This carriage joins a laser cutter's sideways axis to the vertical one. Measured from the midpoint between its four rear guide blocks, these stand at ±33 mm across and ±49 mm in height, each 61 x 34 mm with M4 threads on a 26 mm square, and the sideways drive's nut housing meets the same plane with M5 threads at 40 and 56 mm to the right, ±20 mm high; in front, two vertical rails 15 mm wide run at ±38 mm from 63 mm below to 187 mm above, and between them a 40 mm wide nut housing moves from 37 to 173 mm high and reaches 4 mm behind the rails' bed, above a bearing foot that starts at 15 mm; the motor's mount stands on top at 197 mm. The rails take M4 screws every 60 mm from 28 mm below to 152 mm above, the foot M4 at ±16 mm, 21 mm high, and the mount M5 at ±43.5 mm. Also screwed on are two limit sensors in front (M3, 60 mm to the left, 25 mm below and 185 mm above), a drag chain's carrier and a limit flag behind (M4, ±12 mm at 170 mm and ±6 mm at 93 mm high), and on each side edge a bellows (M3, ±48 mm high, 5 mm in front of the blocks' plane) and a cover (M4, 82 and 165 mm high, at mid-thickness). With 11 kg accelerated at 4.9 m/s², contours must hold 0.1 mm; output is 300 a year.

Two guide systems meet back to back here, and every millimetre between them moves the head further from its beam. I mill one plate of 6061 to 130 x 264 x 15 mm; the stock is 20 mm thick, since a rail's shoulder stands above that. The rail beds are cut while it lies on the face for the blocks, which makes the two planes parallel.

The thickness is a sum. A 5 mm deep pocket lets the vertical nut run 1 mm clear of the plate. Behind it come 4 mm for the heads of the block screws and 6 mm of metal under them. 

The pocket is 44 mm wide, 2 mm clear of the housing on each side. Its floor also seats the bearing foot.

The left rail lies against a shoulder 1.5 mm high; the right one is set from it. The sixteen block screws and the four of the sideways nut housing go in before the rails, which cover some of their heads. Two M5 threads in the top edge hold the motor's mount.

The part in CadQuery (millimetres):

```python
"""X carriage."""

import math
import cadquery as cq


def both(half, mid=0):
    return (mid - half, mid + half)


def row(count, pitch, mid=0):
    return [mid + (k - (count - 1) / 2) * pitch for k in range(count)]


def grid(xs, ys):
    """All points with these coordinates; each is one number or several."""
    xs, ys = (v if isinstance(v, (list, tuple)) else [v] for v in (xs, ys))
    return [(x, y) for x in xs for y in ys]


PITCH = {3: 0.5, 4: 0.7, 5: 0.8, 6: 1, 8: 1.25, 10: 1.5}
CLEARANCE = {3: 3.4, 4: 4.5, 4.2: 4.5, 5: 5.5, 6: 6.6, 8: 9}
COUNTERBORE = {3: 6.5, 4: 8, 5: 9.5, 6: 11, 8: 14.5}
SKIN = 1.5
SHOULDER_W, SHOULDER_H = 5, 1.5  # the left rail lies against a shoulder
Z_TRAVEL = 100
RAIL_W, RAIL_PITCH = 15, 60  # profile rail 15
BLOCK_H = 28
BLOCK_SQUARE = 26
BLOCK_AT = both(33)
CARRIAGE_HALF = 65
BLOCK_STEEL = 39.4
Z_RAIL = 250
X_RAIL_Z = 49
Z_RAIL_X = 38
Z_RAIL_MID = 62
NUT_OFFSET, NUT_L = 33, 30
POCKET_R = 6
CARRIAGE_T, CARRIAGE_Z, POCKET_HALF, POCKET_DEEP = 15, (-67, 197), 22, 5
SLIDE_LOW = 15
FK_SEAT = 17
Z_FOOT = (15, 27)
FOLD = 10
BELLOWS_FLANGE = 2
BELLOWS_SCREWS = both(48)
X_BELLOWS_H = 38
LIMIT_SPOT = 15
LIMIT_OVER = 2.3  # a limit sensor trips this far past the travel
BLOCK_TRIP = BLOCK_AT[1] + BLOCK_STEEL / 2 + LIMIT_OVER  # the sensors see the steel body of a guide block on the vertical rail

FRONT = cq.Workplane("XZ")
TOP = cq.Workplane("XY", origin=(0, 0, CARRIAGE_Z[1]))

CARRIAGE_SCREWS = [
    (x + dx, z + dz)
    for x, z in grid(BLOCK_AT, both(X_RAIL_Z))
    for dx, dz in grid(both(BLOCK_SQUARE / 2), both(BLOCK_SQUARE / 2))
]
X_HOUSING_SCREWS = grid(both(8, NUT_OFFSET + NUT_L / 2 - NUT_L / 2 + NUT_L / 2), both(20))
RAIL_SCREWS = grid(both(Z_RAIL_X), row(round(Z_RAIL / RAIL_PITCH), RAIL_PITCH, Z_RAIL_MID))
LIMIT_SCREWS = grid(-Z_RAIL_X - 22, both(Z_TRAVEL / 2 + BLOCK_TRIP, SLIDE_LOW + Z_TRAVEL / 2 + LIMIT_SPOT))
Z_FOOT_SCREWS = grid(both(16), sum(Z_FOOT) / 2)
X_CARRIER_SCREWS = grid(both(12), 170)
FLAG_SCREWS = grid(both(6), 93)
Z_MOUNT_SCREWS = grid(both(43.5), CARRIAGE_T / 2)


def tap(body, plane, points, d, length, grip):
    """Blind tapped holes, with run-out and the core hole beyond."""
    pitch = PITCH[d]
    depth = math.ceil(length + 1.5 * pitch) - grip
    return body.copyWorkplane(plane).pushPoints(points).cboreHole(d - pitch, d, depth, depth + 2 * pitch)


carriage = cq.Workplane("XY", origin=(0, 0, CARRIAGE_Z[0])).box(
    2 * CARRIAGE_HALF, CARRIAGE_T, CARRIAGE_Z[1] - CARRIAGE_Z[0], centered=(True, False, False)
)

# The datum edge of a rail bed
shoulder = (
    cq.Workplane("XZ")
    .center(-Z_RAIL_X + (RAIL_W + SHOULDER_W) / 2, Z_RAIL_MID)
    .rect(SHOULDER_W, Z_RAIL)
    .extrude(SHOULDER_H)
)
carriage = carriage.union(shoulder)

pocket = (
    cq.Workplane("XY")
    .box(2 * POCKET_HALF, POCKET_DEEP, CARRIAGE_Z[1] + 10, centered=(True, False, False))
    .edges("|Y")
    .fillet(POCKET_R)
)
carriage = carriage.cut(pocket)  # the Z nut runs in here

carriage = (
    carriage.copyWorkplane(FRONT)
    .pushPoints(CARRIAGE_SCREWS)
    .cboreHole(CLEARANCE[4], COUNTERBORE[4], CARRIAGE_T - 6)
    .copyWorkplane(FRONT)
    .pushPoints(X_HOUSING_SCREWS)
    .cboreHole(CLEARANCE[5], COUNTERBORE[5], 5.5)
    .copyWorkplane(FRONT)
    .pushPoints(RAIL_SCREWS + Z_FOOT_SCREWS + X_CARRIER_SCREWS + FLAG_SCREWS)
    .hole(4)
    .copyWorkplane(FRONT)
    .pushPoints(LIMIT_SCREWS)
    .hole(3)
)

carriage = tap(carriage, TOP, Z_MOUNT_SCREWS, 5, 25, FK_SEAT)
for s in (1, -1):
    side = cq.Workplane(cq.Plane(origin=(s * CARRIAGE_HALF, 0, 0), xDir=(0, s, 0), normal=(s, 0, 0)))
    bellows_screws = grid(s * (BLOCK_H + CARRIAGE_T - X_BELLOWS_H + FOLD / 2), BELLOWS_SCREWS)
    cover_screws = grid(s * CARRIAGE_T / 2, (82, 165))
    carriage = tap(carriage, side, bellows_screws, 3, 8, BELLOWS_FLANGE)
    carriage = tap(carriage, side, cover_screws, 4, 10, SKIN)

result = carriage
```
